Under a cargo drone's hub, each of four legs leans out 19° and ends in this part, which must fit all four corners; 240 a year, outdoors. From the point where the leg's axis meets the level plate above, the 22 mm leg tube, 1.5 mm thick, ends 21 mm down the axis and has a fore-and-aft hole for an M4 bolt 44 mm down. Four M4 screws come through the plate, 12 mm inboard and outboard and 9 mm fore and aft, and reach 7.4 mm below it; on the front legs a panel's M4 screw enters the forward face, 15 mm ahead of the axis, 6 mm inboard and 15 mm below the plate. In a hard landing the leg pushes with 2,170 N before it bends, and then it has to be changed with hand tools.

The leg should press on metal, not hang on its bolt. The bore therefore ends in a solid floor 21 mm down, where 2,170 N on the tube's 97 mm² end is 22 MPa. The head above it, 38 × 30 mm, is cut off at 19° to lie flat on the plate, and its four threads are 9 mm deep for 7.4 mm of screw.

A bent leg must come out, so nothing is bonded. The bore is 22.1 mm, and a 1.6 mm slit runs from the mouth to 10 mm past the cross bolt, which draws the sleeve tight on the tube. Two flats, 28 mm apart, seat the bolt's head and nut.

The panel's hole is tapped from the front and from the back. Left and right fronts then take the same part, turned round, and the rear ones leave the hole empty. I mill it from 6061-T6, with the slanted face done last on an angle plate.

The part in build123d (millimetres):

```python
"""Leg socket. Z is the leg's axis; the origin lies where it meets the level plate above."""

import math
from build123d import *

PITCH = {3: 0.5, 4: 0.7, 5: 0.8, 6: 1.0, 8: 1.25, 16: 1.0, 32: 1.5, 42: 3}
CLEAR = {3: 3.4, 4: 4.5, 5: 5.5, 6: 6.6, 8: 8.4}
LEAD_IN = 0.5
LEG_D = 22
SPLAY = 19
SOCKET_D, SOCKET_FLAT, SOCKET_HEAD, SOCKET_NECK, SOCKET_LEN, SOCKET_FLOOR, SOCKET_BOLT = 30, 14, (38, 30), 18, 62, 21, 44
SOCKET_SCREWS, SOCKET_THREAD = (12, 9), 9
LEG_BORE, SLIT, SLIT_PAST = LEG_D + 0.1, 1.6, 10  # the socket is slit so far past its cross bolt, which draws it tight on the leg
BAND_SCREW = (-6, -15)
BAND_THREAD = 10
UP = (Align.CENTER, Align.CENTER, Align.MIN)
Y = Vector(0, 1, 0)
Z = Vector(0, 0, 1)
SIDES = (1, -1)


def sin(degrees):
    return math.sin(math.radians(degrees))


def cos(degrees):
    return math.cos(math.radians(degrees))


def corners(x, y):
    return [(a * x, b * y) for a in SIDES for b in SIDES]


def prism(sketch, plane, start, end, mode=Mode.ADD):
    extrude(plane.offset(start) * sketch, amount=end - start, dir=plane.z_dir, mode=mode)


def rod(at, way, d, length, mode=Mode.ADD):
    with Locations(Plane(at, z_dir=way).location):
        Cylinder(d / 2, length, align=UP, mode=mode)


def brick(xs, ys, zs, mode=Mode.ADD):
    with Locations((sum(xs) / 2, sum(ys) / 2, sum(zs) / 2)):
        Box(abs(xs[1] - xs[0]), abs(ys[1] - ys[0]), abs(zs[1] - zs[0]), mode=mode)


def hole(at, way, d, depth, lead_in=0):
    rod(at, way, d, depth, Mode.SUBTRACT)
    if lead_in:
        with Locations(Plane(at, z_dir=way).location):
            Cone(d / 2 + lead_in, d / 2, lead_in, align=UP, mode=Mode.SUBTRACT)


def blind_thread(at, way, d, depth):
    """The thread at its major diameter, and the tap drill three pitches deeper."""
    hole(at, way, d, depth)
    hole(at, way, d - PITCH[d], depth + 3 * PITCH[d])


def leg_sleeve(z0, z1):
    """A round sleeve with two flats for the cross bolt."""
    with BuildSketch() as section:
        Circle(SOCKET_D / 2)
        Rectangle(SOCKET_D, 2 * SOCKET_FLAT, mode=Mode.INTERSECT)
    prism(section.sketch, Plane.XY, z0, z1)


def slit(z0, z1):
    brick((-SOCKET_D, SOCKET_D), (-SLIT / 2, SLIT / 2), (z0, z1), Mode.SUBTRACT)


SOCKET_TOP = Plane((0, 0, 0), x_dir=(cos(SPLAY), 0, -sin(SPLAY)), z_dir=(sin(SPLAY), 0, cos(SPLAY)))


def band_hole(side):
    """It is tapped from both ends, so that one socket serves left and right."""
    return SOCKET_TOP.from_local_coords((BAND_SCREW[0], side * SOCKET_HEAD[1] / 2, BAND_SCREW[1]))


with BuildPart() as piece:
    with BuildSketch(Plane.XY.offset(-SOCKET_NECK)):
        RectangleRounded(*SOCKET_HEAD, 4)
    extrude(amount=2 * SOCKET_NECK)
    split(bisect_by=SOCKET_TOP, keep=Keep.BOTTOM)
    leg_sleeve(-SOCKET_LEN, -SOCKET_NECK)
    hole((0, 0, -SOCKET_LEN), Z, LEG_BORE, SOCKET_LEN - SOCKET_FLOOR, LEAD_IN)
    hole((0, -SOCKET_D, -SOCKET_BOLT), Y, CLEAR[4], 2 * SOCKET_D)
    slit(-SOCKET_LEN, SLIT_PAST - SOCKET_BOLT)
    for s in SIDES:
        hole(band_hole(s), -s * Y, 4, BAND_THREAD)
    hole(band_hole(1), -Y, 4 - PITCH[4], SOCKET_HEAD[1])
    for x, y in corners(*SOCKET_SCREWS):
        blind_thread(SOCKET_TOP.from_local_coords((x, y, 0)), -SOCKET_TOP.z_dir, 4, SOCKET_THREAD)

result = piece.part
```
